To measure how far a robot has driven, an optical fork watches a disc on the wheel's shaft. One turn is 204 mm of travel, and the controller needs a signal edge at least every 12 mm.

- Shaft: 5.4 mm round, flats 3.7 mm apart, with a pilot hole in its end for a 1.7 x 6 mm screw, head 4 mm in diameter. The shaft's end face is the datum.
- Fork: 3 mm gap, centred 0.5 mm beyond the datum. Its legs cover radii from 4.2 to 8.5 mm, where the gap closes.
- Nearby: a fixed lug, 8.3 mm from the axis level with the datum, and sloping in to 7.35 mm at 0.7 mm below it.
- Motion: up to 200 rpm, either way; no load but its own weight.
- Must block infrared light.
- Evenly spaced edges, so that speed can be read from them.
- 6,000 a year.

At least 17 edges a turn are needed. Ten slots give 20, one every 10.2 mm. Slots and bars each span 18 degrees, so the edges come evenly.

The disc is moulded in dark grey ABS, which stops the light and gives slots and hub in one shot. It is 1 mm thick and runs with 1 mm on either side in the fork's gap. At 15 mm in diameter it clears the fork's closed end by 1 mm and the lug's slope by about 0.5 mm.

The slots run from 4.4 to 6.6 mm radius, inside the band the fork's legs cover. Around 5.5 mm they are 1.7 mm wide. A 0.9 mm rim outside them ties the bars together.

A collar 1.2 mm deep reaches back over the shaft's flats with 0.1 mm of play all round, and stops the disc slipping. Its radius of 3.6 mm stays 0.6 mm inside the fork's legs. The screw passes through a 1.9 mm hole and holds the disc against the shaft's end.

The part in CadQuery (millimetres):

```python
"""Encoder disc. Lies on the shaft's end at z = 0; its collar takes the flats."""

from math import cos, radians, sin
import cadquery as cq

SHAFT_D, SHAFT_FLATS = 5.4, 3.7
DISC_R, DISC_T, DISC_SLOTS, DISC_SLOT_RADII = 7.5, 1, 10, (4.4, 6.6)
DISC_COLLAR_D, DISC_COLLAR_H = 7.2, 1.2
DISC_SCREW_D = 1.7


def polar(r, angle):
    return r * cos(radians(angle)), r * sin(radians(angle))


def flatted(d, flats, height):
    """A round bar with two flats that face y."""
    bar = cq.Workplane("XY").circle(d / 2).extrude(height)
    return bar.intersect(cq.Workplane("XY").rect(d, flats).extrude(height))


inner, outer = DISC_SLOT_RADII
half = 90 / DISC_SLOTS
slot = (
    cq.Workplane("XY")
    .polyline([polar(inner, -half), polar(outer, -half), polar(outer, half), polar(inner, half)])
    .close()
    .extrude(DISC_T)
)
disc = (
    cq.Workplane("XY")
    .circle(DISC_R)
    .extrude(DISC_T)
    .polarArray(0, 0, 360, DISC_SLOTS)
    .eachpoint(slot, combine="cut")
    .union(cq.Workplane("XY").circle(DISC_COLLAR_D / 2).extrude(-DISC_COLLAR_H))
    .cut(flatted(SHAFT_D + 0.2, SHAFT_FLATS + 0.2, -DISC_COLLAR_H))
    .cut(cq.Workplane("XY").circle(DISC_SCREW_D / 2 + 0.1).extrude(DISC_T))
)

result = disc
```
